Each fork of a 1500 kg pallet truck is an upside-down steel channel, 170 mm wide and 55 mm deep, with a 5 mm deck and sides. It bends too much alone. Design the stiffener that runs under the deck, one on each side of the fork's middle.

Datum: fork face and underside of the deck.
- The inner face lies 49 mm from the fork's middle. On the outer side of the truck it touches a 20 mm heel plate there.
- The rear end meets a steel wall 4 mm behind the fork face.
- A swinging roller carrier comes as near as 787 mm ahead of the face.
- On each side of the middle the deck has a slot, from 34 to 58 mm out and from 707 to 763 mm ahead of the face.
- Nothing may hang below the channel's sides, 50 mm under the deck. The sides' inner faces are 80 mm from the middle.

The fork sees up to 2.1 kNm, 600 mm ahead of the face. Dry indoor use. We need 1200 a year.

The stiffener must add depth under the deck and join the wall without reaching the carrier. A flat bar on edge does this with little steel. I laser-cut it from 8 mm S355, which welds to the fork and the wall.

It is 40 mm deep, so 10 mm remains above the lower edge of the fork's sides. Two of them raise the fork's section modulus from about 8.1 to 12.9 cm³. At 2.1 kNm the bending stress drops from 260 to 163 MPa.

The rib is 769 mm long. It starts on the wall and ends 765 mm ahead of the fork face, 22 mm short of the carrier. Over its last 60 mm the depth tapers from 40 to 20 mm, so the stiffness does not stop abruptly where the weld ends. The lower corner of that taper is rounded at 20 mm. The deck's slot lies over this stretch, so the weld on the rib's inner side stops at the slot, 707 mm ahead of the face. Beyond that the rib must be welded from above, through the slot: a 4 mm fillet joins its top to the slot's outer edge, bridges a 1 mm gap there and stays below the top of the 5 mm deck. From below, the 23 mm between the rib and the fork's side are too narrow to angle a welding torch.

CAD program (FreeCAD, mm):

```python
"""Fork rib, drawn lying on its side: x = 0 is the fork face, y = 0 the underside of the deck, and the fork points to -x."""

import FreeCAD as App
import Part
from FreeCAD import Vector

RIB_T = 8
RIB_H = 40
RIB_END = -765
PANEL_T = 4

outline = Part.makePolygon([
    Vector(PANEL_T, 0, 0),
    Vector(RIB_END, 0, 0),
    Vector(RIB_END, -RIB_H / 2, 0),
    Vector(RIB_END + 60, -RIB_H, 0),
    Vector(PANEL_T, -RIB_H, 0),
    Vector(PANEL_T, 0, 0),
])
rib = Part.Face(outline).extrude(Vector(0, 0, RIB_T))

# Round the lower corner where the tip starts to taper
corner = Vector(RIB_END + 60, -RIB_H, RIB_T / 2)
rib = rib.makeFillet(20, [e for e in rib.Edges if e.CenterOfMass.distanceToPoint(corner) < 0.01])

result = rib
Part.show(result)
```
